- Leads sound from a side-facing speaker and tweeter forward to a tall, narrow outlet beside a television's screen.
- Datum, in mm: depth from the speaker panel's outer face, distance back from the duct's mouth, height from the speaker's centre.
- Speaker panel: flat, 3 thick, and closes the duct's open side. Speaker opening 93 across, 210 back; tweeter opening 31 across, 50 back. Speaker flange 102 across; its four screws form a square of 81.5, and their heads stand 4.1 proud, the cone's edge 3.8.
- Panel holes for 4 mm screws: 54 back, height ±79; 232 back, height ±64.5.
- Outlet: a foam-faced collar, 40 x 155 inside, meets the mouth; the foam pushes back lightly.
- Room outside the panel: 49 at the mouth, 27 at 56 back, 22 at 197, 10 at 268.
- One shape for left and right sets of speakers.
- 15 W of sound, no rattle; 120,000 a year.

There is little room beside the speaker and more at the mouth, which suits a duct that widens as it goes forward. Inside, its section grows from about 1,900 mm² near the speaker to 2,800 mm² at 56 mm back, and to 6,100 mm² at the mouth. Over the speaker's centre it is 17 mm deep. Behind that the roof slopes down, to about 7 mm over the rear screw heads, which clears them by 3 mm. The cone's edge has just over 4 mm there to move in.

I mould it in HIPS, an inexpensive plastic for a hidden part. The wall is 2.5 mm. The shape is an open trough, parted at the rim that lies on the speaker panel, so the tool needs no slides. Its end walls lean 2 degrees for release.

Top and bottom are alike, so the same horn turns over for the other side. Four bosses, 9 mm across and 16.5 mm high, take the screws. A 16 mm screw through the 3 mm panel bites 13 mm deep. Small ribs tie the bosses to the walls.

The model, in FreeCAD:

```python
"""Horn.

x is the depth from the speaker panel's outer face, z the height from the speaker's centre.
y runs back from 8 mm in front of the mouth, so it is 8 more than the distance from the mouth.
"""

import FreeCAD as App
import Part
from FreeCAD import Vector
from math import radians, tan

DRAFT = 1
PILOT = 0.82
MOUTH_Y = 8
MOUTH_W = 42
MOUTH_Z = 80
HORN_ROWS = [(MOUTH_Y, MOUTH_W, MOUTH_Z), (64, 22, 74), (205, 19.5, 60), (235, 19, 60), (276, 5.5, 60)]  # y, depth, half height
SHELL, SHELL_BOSS, SHELL_HOLE = 2.5, 16.5, 14.5  # wall, height of the bosses, depth of their pilot holes
HORN_SCREWS = [(y, s * z) for s in (-1, 1) for y, z in ((62, 79), (240, 64.5))]


def rise(run, angle):
    return run * tan(radians(angle))


def pegs(places, d, length, taper=0.5):
    """Drafted round bosses or core pins, d across at the plane."""
    top = d / 2 - rise(length, taper)
    return [Part.makeCone(d / 2, top, length, Vector(0, y, z), Vector(1, 0, 0)) for y, z in places]


def flat_sided(sections):
    """Solid with flat faces through a row of four-cornered sections."""
    outlines = [sections[0], sections[-1]]
    for a, b in zip(sections, sections[1:]):
        for i in range(4):
            j = (i + 1) % 4
            outlines.append([a[i], a[j], b[j], b[i]])
    faces = [Part.Face(Part.makePolygon(points + points[:1])) for points in outlines]
    return Part.makeSolid(Part.makeShell(faces))


def horn_form(inset):
    sections = []
    for y, deep, half in HORN_ROWS:
        y -= inset * (y == HORN_ROWS[-1][0])
        lean = rise(deep - inset, 2)
        sections.append([
            Vector(0, y, inset - half),
            Vector(deep - inset, y, inset - half + lean),
            Vector(deep - inset, y, half - inset - lean),
            Vector(0, y, half - inset),
        ])
    return flat_sided(sections)


def rib(y, z):
    sections = []
    for x in (0, 13):
        a, b = 1 - rise(x, DRAFT), 3 - rise(x, DRAFT)
        sections.append([
            Vector(x, y - a, z - b),
            Vector(x, y + a, z - b),
            Vector(x, y + a, z + b),
            Vector(x, y - a, z + b),
        ])
    return flat_sided(sections)


ribs = [rib(y, z * 0.94) for y, z in HORN_SCREWS]

horn = horn_form(0).multiFuse(pegs(HORN_SCREWS, 9, SHELL_BOSS, DRAFT) + ribs)
horn = horn.cut(horn_form(SHELL))
for pin in pegs(HORN_SCREWS, 4 * PILOT, SHELL_HOLE):
    horn = horn.cut(pin)

result = horn.removeSplitter()
Part.show(result)
```
